Coolant from the left cylinder of a drone's engine, seen from in front of the nose, passes through this vessel, which parts air from it and gives it room to expand before it goes on to the radiator. It hangs under the body from two M5 screws, 40 mm before and behind the centre of its top, which is the datum; the hose from the engine arrives from aft, 20 mm inboard and 15 mm down, the radiator's hose leaves outboard, and a vent neck must be reached from outboard too. The fittings welded to it all have 10 mm spigots. An electronics box stands 47 mm inboard and engine hoses pass 90 mm below, the coolant reaches 105 °C at 0.1 bar, where the cap on the vent neck opens, and 150 are needed a year, besides as many mirrored ones for the right side.

A closed vessel at 150 a year suits rotational moulding: the mould is cheap and there is no seam to leak. Polypropylene stands hot coolant at this low pressure, and plastic fittings can be welded to it.

The body is a plain box, 72 mm wide, 130 long and 54 high, with 8 mm corners so that the powder covers them evenly, and a 2.5 mm wall. It holds about 0.4 L and stays 11 mm off the electronics.

All openings are 10 mm holes drilled in a jig. The moulding itself is symmetrical, so one mould serves both hands. Two holes in the top take closed bosses for the screws. The engine's hose enters high, 15 mm down, and the radiator's leaves at 38 mm, so that bubbles can rise away from the outlet. The vent hole is centred 17 mm down, which traps at least 9 mm of air under the roof, roughly 80 cm³. This air can't leave by the neck, and at 0.1 bar it yields only about 7 cm³, less as it warms; a circuit of about a litre swells by up to 60 cm³, and would push hot coolant out past the cap. After filling, with the radiator's cap shut, the coolant must therefore be drawn down through the neck to 29 mm below the top. That leaves about 60 cm³ for expansion up to the vent hole, but covers the outlet by only 4 mm, while the engine's hose pours in from 9 mm above the coolant. At the pump's 4 L/min the outlet can then suck air, so the vessel as drawn doesn't part air reliably after a cold start. It must become 20 mm deeper, which still clears the hoses below by 16 mm, with the radiator's outlet at 58 mm. It then takes about 170 cm³ more coolant, which swells by another 10 cm³, so the level must be drawn down to 31 mm; that leaves about 75 cm³ and covers the outlet by 22 mm. A run with a clear hose to the radiator must show that no bubbles pass.

The part in FreeCAD (millimetres):

```python
"""Left header tank."""

import FreeCAD as App
import Part
from FreeCAD import Vector

SIDES = (1, -1)
COOLANT_X = 93
HEADER_X, HEADER_W, HEADER_H, HEADER_R, HEADER_WALL = 113, 72, 54, 8, 2.5
HEADER_L, HEADER_SCREW_Y, HEADER_INLET_Z = 130, 40, -15
HEADER_PORT_Z = -38
HEADER_FILL = (HEADER_W / 2, 24, -17)
BARB_D = 10
X, Y, Z = Vector(1, 0, 0), Vector(0, 1, 0), Vector(0, 0, 1)


def header_body(wall=0):
    body = Part.makeBox(
        HEADER_W - 2 * wall, HEADER_L - 2 * wall, HEADER_H - 2 * wall,
        Vector(-HEADER_W / 2 + wall, -HEADER_L / 2 + wall, -HEADER_H + wall),
    )
    return body.makeFillet(HEADER_R - wall, body.Edges)


HEADER_PORTS = [((COOLANT_X - HEADER_X, HEADER_L / 2, HEADER_INLET_Z), -Y), ((HEADER_W / 2, 0, HEADER_PORT_Z), -X)]  # from the cylinder, to the radiator
HEADER_TANK_HOLES = [(BARB_D, mouth, way) for mouth, way in (*(((0, s * HEADER_SCREW_Y, 0), -Z) for s in SIDES), *HEADER_PORTS, (HEADER_FILL, -X))]


def make_header_tank():
    outer, room = header_body(), header_body(HEADER_WALL)
    part = outer.cut(room)
    for d, mouth, way in HEADER_TANK_HOLES:
        part = part.cut(Part.makeCylinder(d / 2, 2 * HEADER_WALL, Vector(*mouth), way))
    return part


result = make_header_tank().mirror(Vector(0, 0, 0), X)
Part.show(result)
```
